A felt pinion rolls along a gear rack and oils it. We need the fixed, upright axle it turns on, which also has to bring it the oil.

Zero is the middle of the felt's face, and up is positive. The felt is 42 wide with a 12 bore. The axle hangs from a steel arm, 8 thick, whose underside is at +64 and which has a 13.5 hole. On the machine, only the arm's top side can be reached with a spanner. Oil arrives from above through a push-in fitting with an M6 thread 6 long, at about 1 bar and a few drops at a time. It should enter the felt near its top and soak down.

The felt must come off downward for replacement. On the machine the bed's steel reaches under its rim, 10 lower down, so arm, axle and felt are first taken off together. Tooth forces are a few newtons. The area is oily and dusty. 120 a year.

Everything is round and on one axis, so the axle is turned from C45 bar in one piece and zinc-plated.

The journal is 11.92 in diameter and 42.6 long, so the felt turns freely with 0.6 of end play. Above it a 24 mm collar fills the height up to the arm and gives a broad shoulder against its underside. An M12 thread passes through the arm for a nut on top. A round axle would turn with the nut, so the nut is tightened on the bench, with the collar held in soft jaws. 25 N m is enough: the usual 80 would load the hollow thread, 65 mm² just under the nut, with some 515 MPa, which is past C45's yield.

A 5 mm bore runs down from the top. It is also the core size for M6, so its mouth is simply tapped for the fitting. It ends just below a 2.5 cross hole at +18.5, near the felt's upper edge. Solid metal below keeps the oil from draining away.

The lower end has its own M6 thread. A screw and a washer there hold the felt and let it off downward once the arm is on the bench.

The part in OpenSCAD (millimetres):

```openscad
// Oiler axle.

$fn = 96;
eps = 0.01;

ARM_SEAT = 450;  // top of the carriage above the floor
PITCH = 1;  // M6
RUN = 0.08;
LEAD = 0.6;  // lead-in chamfer

TOP_PLATE_T = 34;
SPACER = [60, 50];
BLOCK_PLATE_T = 29;
GUIDE_HEIGHT = 60;
BLOCK_PLATE_TOP = ARM_SEAT - TOP_PLATE_T - SPACER[1];
BLOCK_TOP = BLOCK_PLATE_TOP - BLOCK_PLATE_T;
RAIL_SEAT = BLOCK_TOP - GUIDE_HEIGHT;
RACK_FACE = 50;
MESH_Z = RAIL_SEAT + RACK_FACE / 2;
FELT_FACE = 42;
AXLE_SHOULDER = BLOCK_PLATE_TOP - MESH_Z;
AXLE_END = -FELT_FACE / 2 - 0.3;
AXLE_TOP = AXLE_SHOULDER + 22;
AXLE_R = 6;
JOURNAL_R = AXLE_R - RUN / 2;
COLLAR_R = 12;
THREAD_LEAD = 1;

AXLE_PROFILE = [
    [0, AXLE_END],
    [JOURNAL_R - LEAD, AXLE_END],
    [JOURNAL_R, AXLE_END + LEAD],
    [JOURNAL_R, -AXLE_END],
    [COLLAR_R - LEAD, -AXLE_END],
    [COLLAR_R, -AXLE_END + LEAD],
    [COLLAR_R, AXLE_SHOULDER - LEAD],
    [COLLAR_R - LEAD, AXLE_SHOULDER],
    [AXLE_R, AXLE_SHOULDER],
    [AXLE_R, AXLE_TOP - THREAD_LEAD],
    [AXLE_R - THREAD_LEAD, AXLE_TOP],
    [0, AXLE_TOP]
];

// Blind hole with a drill point, down from the origin.
module drilled(d, depth)
    rotate_extrude()
        polygon([[0, eps], [d / 2, eps], [d / 2, -depth], [0, -depth - 0.3 * d]]);

// Threaded length at its nominal diameter, down from the origin.
module thread(d, depth)
    translate([0, 0, -depth])
        cylinder(d = d, h = depth + eps);

module tapped(d, pitch, depth) {
    thread(d, depth);
    drilled(d - pitch, depth + 2.5 * pitch);
}

difference() {
    rotate_extrude()
        polygon(AXLE_PROFILE);

    // oil bore and its threaded port
    translate([0, 0, AXLE_TOP]) {
        drilled(5, AXLE_TOP - 17);
        thread(6, 9);
    }

    // cross hole to the felt
    translate([-AXLE_R, 0, 18.5])
        rotate([0, 90, 0])
            cylinder(d = 2.5, h = 2 * AXLE_R);

    // tapped hole in the lower end
    translate([0, 0, AXLE_END])
        rotate([180, 0, 0])
            tapped(6, PITCH, 13);
}
```
